- Job: removable belly fairing over the aft half of an underwater vehicle's battery bay. Four a year.
- Stations count aft from the seam with the next fairing; angles count from straight down.
- Outside: flush with a 533 mm hull. The upper fairing meets it at the height of the hull's axis.
- Aft neighbour: a ring whose 533 mm land starts at 415. Ahead of it, from 395, is a seat of 261.5 mm radius with M6 threads at 403, at ±25° and ±75°.
- A stainless band, 75 mm wide and 1.5 mm thick, lies over the fairing from 340 to 415. The M6 screws go through band and fairing into the ring.
- Two rails touch the same 261.5 mm radius, with M8 threads at 50 and 280, at ±42°.
- An oil coupling of 20 mm diameter points down at 266 on the keel. It is worked from outside and needs 20 mm of room all round.
- Floods freely, so there is no pressure across it. Sea at 2 °C, sunny deck at 50 °C.

The shell only has to keep its shape and let people in, so 5 mm ABS is enough: water stands on both sides. At four a year a vacuum-forming mould is the cheapest way to a smooth half cylinder. The half stops 1 mm short of the axis plane, so it has no undercut and lifts straight off. Both ends also stop 1 mm short of their seams.

ABS moves a lot with heat. Between the first and last screws, 353 mm × 90 × 10⁻⁶ × 48 K = 1.5 mm. The holes are therefore 2 mm over the screw size: four of 10 mm for the rails and four of 8 mm at the ring. The inside radius of 261.5 mm lies straight on ring and rails without packing. A 60 mm hole on the keel leaves 20 mm around the oil coupling, so it can be filled with the shell on.

The model, in build123d:

```python
"""Aft lower shell, drawn keel up: z points to the keel, which is azimuth 90.

The solid's x counts aft from its front edge, 1 mm aft of the seam. The stations below count from the vehicle's nose; the seam is at 1670.
"""

from math import asin, cos, degrees, hypot, radians, sin, sqrt
from build123d import *

HULL_R = 533 / 2
WALL = 5
SEAM = 1  # each shell stops this far short of a seam
NOSE_ARCS = [(80, 40), (700, 13)]  # radius, and slope at its aft end; a third arc runs into the cylinder
TAIL_START, TAIL_ARCS = 2250, [(5000, 7.5), (1250, 35)]
MID_SEAM = 1670
JOINTS = NOSE_JOINT, DOCK_JOINT, TAIL_JOINT = 1040, 1320, 2100
SCREW_PITCH = 230
BATTERY_SCREWS = [1490 + k * SCREW_PITCH for k in range(3)]
BAND_AZ = [15, 65, 115, 165]
NOTCH_D = 40
BAND_SCREW_AT = 12
SHELL_PLAY = 2  # holes in the shells let the ABS grow and shrink
LAND = 30
LOWER_AZ = [228, 312]
FILL_X = 1936
FILL_D = 20
GIMBAL_X = 3285


def polar(r, azimuth):
    return r * cos(radians(azimuth)), r * sin(radians(azimuth))


def hull_arcs():
    """The hull's profile as tangent arcs: centre station, centre radius, radius, first and last slope angle."""
    arcs, x, r, a = [], 0, 0, -90
    nose = [(radius, -slope) for radius, slope in NOSE_ARCS]
    for radius, b in [*nose, (None, 0), *TAIL_ARCS]:
        radius = radius or (HULL_R - r) / (1 - cos(radians(a)))
        x = TAIL_START if a == 0 else x
        cr, cx = r - polar(radius, a)[0], x - polar(radius, a)[1]
        arcs.append((cx, cr, radius, a, b))
        r, x, a = cr + polar(radius, b)[0], cx + polar(radius, b)[1], b
    return arcs


def skin(x, under=0):
    """Radius and slope angle at a station, so far under the skin."""
    for cx, cr, radius, a, b in hull_arcs():
        s = (x - cx) / (radius - under)
        if sin(radians(a)) - 1e-9 <= s <= sin(radians(b)):
            return cr + (radius - under) * sqrt(max(1 - s * s, 0)), degrees(asin(max(s, -1)))
    return HULL_R - under, 0


def skin_line(x0, x1, under):
    """Draws the profile between two stations, counted from the first."""
    knots = sorted({round(cx + polar(radius - under, t)[1], 6) for cx, _, radius, a, b in hull_arcs() for t in (a, b)})
    stops = [max(x0, under), *(k for k in knots if max(x0, under) + 0.01 < k < x1), x1]
    for a, b in zip(stops, stops[1:]):
        points = [(x - x0, skin(x, under)[0]) for x in (a, (a + b) / 2, b)]
        ThreePointArc(*points) if skin((a + b) / 2, under)[1] else Line(points[0], points[2])


def facing(at, way):
    """A place whose z points along way."""
    return Location(Plane(at, z_dir=way))


def on_skin(x, azimuth, under=0):
    r, slope = skin(x)
    out = Vector(sin(radians(slope)), *polar(cos(radians(slope)), azimuth))
    along = Vector(cos(radians(slope)), *polar(-sin(radians(slope)), azimuth))
    return Location(Plane(Vector(x, *polar(r, azimuth)) - out * under, x_dir=along, z_dir=out))


def corners(profile):
    """A profile's points as (r, z, radius of the arc that ends there), with the chamfers worked in."""
    out = []
    for before, point, after in zip([profile[-1], *profile], profile, [*profile[1:], profile[0]]):
        if len(point) < 4:
            out.append((*point, 0)[:3])
            continue
        for other in (before, after):
            share = point[3] / hypot(other[0] - point[0], other[1] - point[1])
            out.append((point[0] + (other[0] - point[0]) * share, point[1] + (other[1] - point[1]) * share, 0))
    return out


def half_section(profile):
    points = corners(profile)
    with BuildSketch(Plane.XZ) as sketch:
        with BuildLine():
            for a, b in zip([points[-1], *points], points):
                RadiusArc(a[:2], b[:2], -b[2]) if b[2] else Line(a[:2], b[:2])
        make_face()
    return sketch.sketch


def drill(places, d, depth, point=False, thread=None, sink=0, reamed=False):
    """Holes that go in along -z of each place. thread: (diameter, depth); sink: a countersink's diameter."""
    profile = [(0, -depth - (0.3 * d if point else 0)), (d / 2, -depth)]
    if thread and thread[1] < depth:
        profile += [(d / 2, -thread[1]), (thread[0] / 2, -thread[1])]
    elif thread:
        profile[1] = (thread[0] / 2, -depth)
    profile += [(d / 2, (d - sink) / 2), (sink / 2, 0)] if sink else [(profile[-1][0], 0)]
    bit = Solid.revolve(half_section([*profile, (0, 0)]).face(), 360, Axis.Z)
    with Locations(*places):
        add(bit, mode=Mode.SUBTRACT)


UP = (Align.CENTER, Align.CENTER, Align.MIN)
AFT_SHELL = (MID_SEAM + SEAM, TAIL_JOINT - LAND / 2 - SEAM)
BANDS = [(x + way * LAND / 2, way) for x, way in zip(JOINTS, (-1, 1, -1))]  # edge at the joint, and the way it runs
BAND_X = [x + way * BAND_SCREW_AT for x, way in BANDS]
KEEL_AZ = [a - 180 for a in LOWER_AZ]  # lower shells are drawn open side down, like the upper ones
FILL_OPENING = (FILL_X, FILL_D + 40)  # in the belly
span = AFT_SHELL
screws = [(BATTERY_SCREWS[1:], KEEL_AZ, 8), (BAND_X[2:], BAND_AZ, 6)]
openings = [FILL_OPENING]
notched = False

x0, x1 = span
with BuildPart() as part:
    with BuildSketch():
        with BuildLine():
            for under in (0, WALL):
                skin_line(x0, x1, under)
            for x in span:
                Line((x - x0, skin(x)[0]), (x - x0, skin(x, WALL)[0]))
        make_face()
    revolve(axis=Axis.X, revolution_arc=180)
    split(bisect_by=Plane.XY.offset(SEAM))
    for x, d in openings:
        with Locations((x - x0, 0)):
            Cylinder(d / 2, 2 * HULL_R, align=UP, mode=Mode.SUBTRACT)
    if notched:
        drill([facing((GIMBAL_X - x0, s * (skin(GIMBAL_X)[0] + 11), 0), (0, s, 0)) for s in (-1, 1)], NOTCH_D, 30)  # only in the tail's shells, not in this one
    for stations, azimuths, size in screws:
        drill([Pos(-x0, 0) * on_skin(x, a) for x in stations for a in azimuths], size + SHELL_PLAY, WALL + 1)

result = part.part
```
